In a pneumatic gate valve for wafer tools, each of the two air lines needs a link between an elbow on the air manifold and the speed controller above it.

- Both fittings have push-in mouths for tube of 6 mm outside diameter, facing each other on one vertical axis.
- Heights from the elbow's mouth: elbow's tube stop at -13 mm, controller's mouth at +21 mm, controller's tube stop at +34 mm.
- The fittings' passages are 3 mm or less; the link must not narrow the line further.
- Clean dry air at up to 0.66 MPa flows both ways, for 1 million valve cycles.
- If the supply fails, air trapped in the lines helps to hold the gate where it is, so the link must not leak.
- The controller weighs 14 g and has no bracket; its tubes carry it.
- Surroundings: up to 60 °C, outside the vacuum.
- 1,000 a year.

Two push-in mouths on one axis call for a straight piece of 6 mm air tube. I cut it from a coil of PA12 tube, which needs no tooling for 1,000 pieces a year.

The length is 47 mm: 21 mm between the mouths and 13 mm inside each fitting, so both ends reach their stops. The ends are square, to sit flat there. The outside stays plain and round from end to end, because the fittings grip and seal on it.

The bore is 4 mm. That is wider than the fittings' 3 mm passages, so the tube is not the narrow point of the line. It leaves a 1 mm wall. At 0.66 MPa the hoop stress at the bore is 0.66 × (3² + 2²)/(3² − 2²) = 1.7 MPa, which is low for PA12 even at 60 °C. With only 21 mm free between the fittings, the tube also helps to hold the 14 g controller upright without a bracket.

CAD program (build123d, mm):

```python
"""Short tube, upright. z = 0 is its lower end, at the elbow's tube stop, 13 mm below the elbow's mouth.
GALLERY_Z and THROTTLE_Z are heights above the manifold's underside and serve only to work out the length."""

from build123d import *

GALLERY_Z = 21
TUBE_D = 6
TUBE_BORE = 4
ELBOW_REACH = 17
INSERT = 13
THROTTLE_Z = 83
THROTTLE_REACH = 24
LOWER_TUBE_Z = GALLERY_Z + ELBOW_REACH - INSERT
SHORT_TUBE_L = THROTTLE_Z - THROTTLE_REACH + INSERT - LOWER_TUBE_Z
UP = (Align.CENTER, Align.CENTER, Align.MIN)
outer = TUBE_D
inner = TUBE_BORE
height = SHORT_TUBE_L

with BuildPart(mode=Mode.PRIVATE) as part:
    Cylinder(outer / 2, height, align=UP)
    Hole(inner / 2)

result = part.part
```
